The cockpit bubble of a jet-shaped toy quadcopter. It carries no load but is the first thing a buyer looks at, and it gets knocked in crashes.

- Sits on the foam nose, on a level seat cut about 2 to 3.5 mm below the crest. The foam under the seat is over 10 mm deep.
- The nose is about 19 mm wide at 51 mm ahead of the front rotor's axis, and 23 mm wide at 23 mm ahead. That is at its widest level, almost 8 mm below the seat; at the seat it is only about 12 and 16 mm wide there, and 14.4 mm at 41 mm ahead.
- The rotor's opening has a radius of 22.5 mm about that axis; stay out of it.
- Must find its position without a jig, and stay on.
- Silver and glossy, with no visible fastening.
- As light as practical: the whole aircraft may weigh about 43 g, two thirds of the 65 g that its rotors lift.
- 200,000 a year.

A gloss silver surface on foam would dent, so the canopy is a thin hard shell: ABS, injection moulded and painted. The wall is 1 mm and the underside is open, which keeps it light and suits a simple two-part mould. The dome's flat ends, 5.9 mm high at the rear and 1.4 mm in front, would scuff on the way out if they stood upright. Both lean in by 1° toward the roof, inside and out, which is 0.1 mm at the top of the rear end.

The dome is 30.7 mm long, 14.4 mm wide and 7 mm high, fullest toward the rear and drawn down to a point in front. Its rear end lies 23.8 mm ahead of the rotor's axis, 1.3 mm clear of the opening.

Two pegs, 12.5 mm apart on the centreline, run from the roof to 4 mm below the seat. They taper from 2 mm to 1.6 mm, enter matching holes in the foam and set position and heading while the glue dries. The dome's pointed front shows which way round it goes.

Solid round pegs would miss the need for a clean gloss: they would meet the 1 mm roof almost 2 mm thick, over three times the 0.6 mm that such a wall bears without a sink mark, and silver paint would show both marks. So each peg is a cross of ribs, 0.6 mm thick at the roof and 0.4 mm at the tip, within the same taper, so that it still fits its hole. Even where the ribs cross under the roof, the largest ball that fits into the plastic is 1.2 mm across, against 2 mm at a solid peg.

The model, in CadQuery:

```python
"""Canopy. The nose points to -y; the front rotor's axis is at x = 0, y = -46, and the seat on the foam at z = 31.5."""

import math
import cadquery as cq

CANOPY_Z, CANOPY_WALL = 31.5, 1
CANOPY = [  # y, half width, height
    (-100.5, 1.6, 1.4), (-99.6, 3.2, 2.4), (-97.5, 4.9, 3.5), (-93.5, 6.3, 4.8), (-87, 7.1, 6), (-80, 7.2, 6.8), (-74.5, 7, 7), (-71.5, 6.4, 6.7), (-69.8, 5.4, 5.9),
]
CANOPY_PEGS, PEG_D, PEG_DEPTH = [(0, -87), (0, -74.5)], 1.8, 4
PEG_RIB = 0.6  # thickness at the roof; more would leave a sink mark in the gloss
DRAFT = 1  # on the dome's flat ends


def station(y):
    """A cross-section plane: x across, z up."""
    return cq.Plane.named("XZ", origin=(0, y, 0))


def evenly(rows, count):
    """Rows at even steps on smooth curves through the given ones, since a loft through uneven sections bulges."""
    steps = [math.dist(a, b) for a, b in zip(rows, rows[1:])]
    rates = [[(v - u) / step for u, v in zip(a, b)] for a, b, step in zip(rows, rows[1:], steps)]
    slopes = [rates[0], *([2 * p * q / (p + q) if p * q > 0 else 0 for p, q in zip(a, b)] for a, b in zip(rates, rates[1:])), rates[-1]]
    out = []
    for i in range(count):
        run, k = i * sum(steps) / (count - 1), 0
        while k < len(steps) - 1 and run > steps[k]:
            run, k = run - steps[k], k + 1
        t, step = run / steps[k], steps[k]
        out.append([(1 - t) ** 2 * ((1 + 2 * t) * a + t * step * p) + t * t * ((3 - 2 * t) * b + (t - 1) * step * q) for a, b, p, q in zip(rows[k], rows[k + 1], slopes[k], slopes[k + 1])])
    return out


def arch(plane, half_width, rise, full=0.88):
    """A rounded section on a flat foot; it leans in from its feet."""
    return (
        cq.Workplane(plane)
        .moveTo(-half_width, 0)
        .bezier([(-full * half_width, rise * 4 / 3), (full * half_width, rise * 4 / 3), (half_width, 0)], includeCurrent=True)
        .close()
        .val()
    )


def canopy_shape(inset=0.0, sunk=0.0):
    """The canopy's dome, smaller by inset, and reaching below its seat by sunk."""
    middle, reach = (CANOPY[0][0] + CANOPY[-1][0]) / 2, (CANOPY[-1][0] - CANOPY[0][0]) / 2
    sections = []
    for y, half, high in evenly(CANOPY, 18):
        half, high = max(half - inset, half / 2), max(high - inset, high / 2)
        foot = CANOPY_Z - sunk
        lean = cq.Location((0, foot, 0), (1, 0, 0), DRAFT * (y - middle) / reach)  # each section leans toward the middle, the flat ends by the full draft
        place = cq.Location(station(middle + (y - middle) * (1 - inset / reach)))
        sections.append(arch(cq.Plane(place * lean), half, high + sunk))
    return cq.Workplane(obj=cq.Solid.makeLoft(sections))


def peg(height):
    """A cross of two ribs within a cone; its tip is at z = 0, and all of it tapers toward there."""
    tip, root = (PEG_RIB - 0.2) / 2, PEG_RIB / 2
    rib = (
        cq.Workplane("XZ")
        .polyline([(-tip, 0), (tip, 0), (root, height), (-root, height)])
        .close()
        .extrude(PEG_D, both=True)
    )
    cone = cq.Workplane(obj=cq.Solid.makeCone(PEG_D / 2 - 0.1, PEG_D / 2 + 0.1, height))
    return rib.union(rib.rotate((0, 0, 0), (0, 0, 1), 90)).intersect(cone)


canopy = canopy_shape().cut(canopy_shape(CANOPY_WALL, 0.3))
for x, y in CANOPY_PEGS:
    roof = CANOPY_Z + next(high for at, _, high in CANOPY if at == y) - CANOPY_WALL / 2
    canopy = canopy.union(peg(roof - CANOPY_Z + PEG_DEPTH).translate((x, y, CANOPY_Z - PEG_DEPTH)))

result = canopy
```
